The deck is the level floor of a mobile robot's welded frame, and closes a plastic shell, 750 × 1,242 mm inside with 119 mm corners, from below. From the robot's centre, y forward: axle plates 712 × 140 mm with 30 mm tubes along both edges lie on it at y = ±447; 74 mm steering shafts pass at x = ±260, their stops reaching x = ±329 and their M8 limit switches at x = ±308, 46 mm to either side of the axle's line; two servos at each axle, together 204 mm over their plugs, hang through on the centreline into 220 mm wide keels; side hatches 480 mm long shut at x = ±361; the shell's rear has a recess 316 wide and 12 deep. An electronics plate stands on M5 standoffs at x = ±245, y = ±125 and ±295, cables pass 90 × 15 mm grommets at (275, −118), (305, −118) and (290, 100), long side along y, and at (50, −570) and (−50, 570), long side along x, a 608 mm long battery bay is welded below, and 200 are needed a year.

The axle plates and tubes carry the payload, so this sheet mainly ties the frame together and closes it. I laser-cut it flat from 1.5 mm S235, which welds to the bay and keels, and powder-coat it with the frame.

The outline is 744 × 1,236 mm with 116 mm corners, 3 mm clear of the shell all round. At the sides it is cut back to x = ±361.25, where the hatches' bends just clear it, and a tapered notch follows the rear recess.

Each steering head gets one window, 150 × 124 mm, shifted outboard to x = ±277 so that shaft, stops and switches share it. The servos pass openings 217.6 × 84 mm, as wide as the keels inside. Where the axle plates and tubes already cover the deck, a 196 × 170 mm window removes idle steel.

Four windows of 210 × 280 mm lighten the sheet over the bay and leave a cross between them. Eight 7.1 mm holes take the standoffs.

The part in CadQuery (millimetres):

```python
"""Deck."""

import cadquery as cq


def corners(x, y):
    return [(-x, -y), (x, -y), (-x, y), (x, y)]


WHEELBASE = 894
AXLE_Y = WHEELBASE / 2
STANDOFF = {3: 4.2, 5: 7.1}
SHEET = 1.5
TUB_T = 1.2
BODY_W = 724
BAY_L = 608
KEEL_W = 220
DECK_WAYS = {"heavy": (275, -118), "light": (305, -118), "switch": (290, 100), "dock": (50, -570), "edge": (-50, 570)}  # cable ways
WAY_SIZE = (90, 15)
HEAD_WINDOW, HEAD_WINDOW_X = (150, 124, 45), 277  # under each steering head
BAY_WINDOW, BAY_WINDOWS = (210, 280, 20), corners(120, 158)  # lighten the deck inside the bay's walls
KEEL_WINDOW = (196, 170, 10)  # and over the keels, where the axle plate and its tubes lie on it
DECK_GAP = 3  # the deck closes the shell from below
MOTOR_WINDOW = (370, 84)
SHELL_W, SHELL_L, SHELL_R, SHELL_WALL = 756, 1248, 122, 3
NICHE_DEPTH, NICHE_W = 12, 316
HATCH_HIGH = 243
HATCH_T = 1.5
MOUNT_SCREWS = [(x, y) for x in (-245, 245) for y in (-295, 125, -125, 295)]
WAY_PLACES = [(x, y, 90 if abs(y) < BAY_L / 2 else 0) for x, y in DECK_WAYS.values()]


def rounded_plates(width, length, radius, places):
    return cq.Workplane("XY").pushPoints(places).rect(width, length).extrude(SHEET).edges("|Z").fillet(radius)


inset = SHELL_WALL + DECK_GAP
niche_y = -SHELL_L / 2
niche_h = NICHE_DEPTH + inset
niche_x = NICHE_W / 2 + niche_h + DECK_GAP
axles = [(0, -AXLE_Y), (0, AXLE_Y)]

deck = (
    rounded_plates(SHELL_W - 2 * inset, SHELL_L - 2 * inset, SHELL_R - inset, [(0, 0)])
    .polyline([
        (-niche_x, niche_y),
        (niche_x, niche_y),
        (niche_x - niche_h, niche_y + niche_h),
        (-niche_x + niche_h, niche_y + niche_h),
    ])
    .close()
    .cutThruAll()
    # the hatches shut just clear of these edges
    .pushPoints([(-SHELL_W / 2, 0), (SHELL_W / 2, 0)])
    .rect(SHELL_W - BODY_W + HATCH_T, 2 * HATCH_HIGH)
    .cutThruAll()
    .cut(rounded_plates(*HEAD_WINDOW, corners(HEAD_WINDOW_X, AXLE_Y)))
    .cut(rounded_plates(KEEL_W - 2 * TUB_T, MOTOR_WINDOW[1], 4, axles))
    .cut(rounded_plates(*KEEL_WINDOW, axles))
    .cut(rounded_plates(*BAY_WINDOW, BAY_WINDOWS))
)
for x, y, angle in WAY_PLACES:
    deck = deck.cut(cq.Workplane("XY", origin=(x, y, 0)).slot2D(*WAY_SIZE, angle).extrude(SHEET))
deck = deck.cut(cq.Workplane("XY").pushPoints(MOUNT_SCREWS).circle(STANDOFF[5] / 2).extrude(SHEET))

result = deck
```
